On a winding machine, a vertical guide shaft dips through the table into the electrical cabinet each time the roller head goes down. We need a closed pocket round it, 50 a year. It must keep wire dust and cut ends out of the cabinet, and fingers from under the shaft's end.

Heights are from the table's top face.

- Shaft: 16 mm across, greased. Its end travels from 28 mm above to 38 mm below, at 30 mm/s, and must touch nothing.
- Ball bushing that guides it: 28 mm across, its lower end fixed at 31 mm above
- Table: 15 mm steel with a 22 mm through hole on the shaft's axis
- The part goes in from above, after the table is fitted, and must not drop through.
- No working load

What is wanted is a deep, thin tube with a floor, carrying no load. Sintered PA12 gives that in one piece with no tool, and grease doesn't harm it.

The heights follow the shaft. The rim stands 28 mm above the table, level with the shaft's end at its highest, so the end never leaves the cup. Only 3 mm stay open below the bushing, too little for a finger. The inside reaches 43.5 mm down, 5.5 mm below the shaft's lowest point.

The bore is 18.7 mm, which leaves 1.35 mm round the shaft. Air escapes there easily: 30 mm/s x 201 mm² / 74 mm² = 82 mm/s. Walls and floor are 1.5 mm.

Outside, the cup measures 21.7 mm, so the 22 mm hole leaves 0.15 mm all round for adhesive. A collar of 30 x 2 mm rests on the table, sets the height while the glue cures, and keeps the cup from dropping through.

CAD program (OpenSCAD, mm):

```openscad
// Shaft cup.

$fn = 96;

// the long shaft dips through the table in a closed cup
cup_hole = 22;
cup_wall = 1.5;
cup_up = 28;
cup_down = 45;
cup_collar = [30, 2];  // diameter, thickness

outside = cup_hole - 0.3;
eps = 0.01;

difference() {
    union() {
        translate([0, 0, -cup_down])
            cylinder(d = outside, h = cup_down + cup_up);
        cylinder(d = cup_collar[0], h = cup_collar[1]);
    }
    translate([0, 0, -cup_down + cup_wall])
        cylinder(r = outside / 2 - cup_wall, h = cup_up + cup_down - cup_wall + eps);
}
```
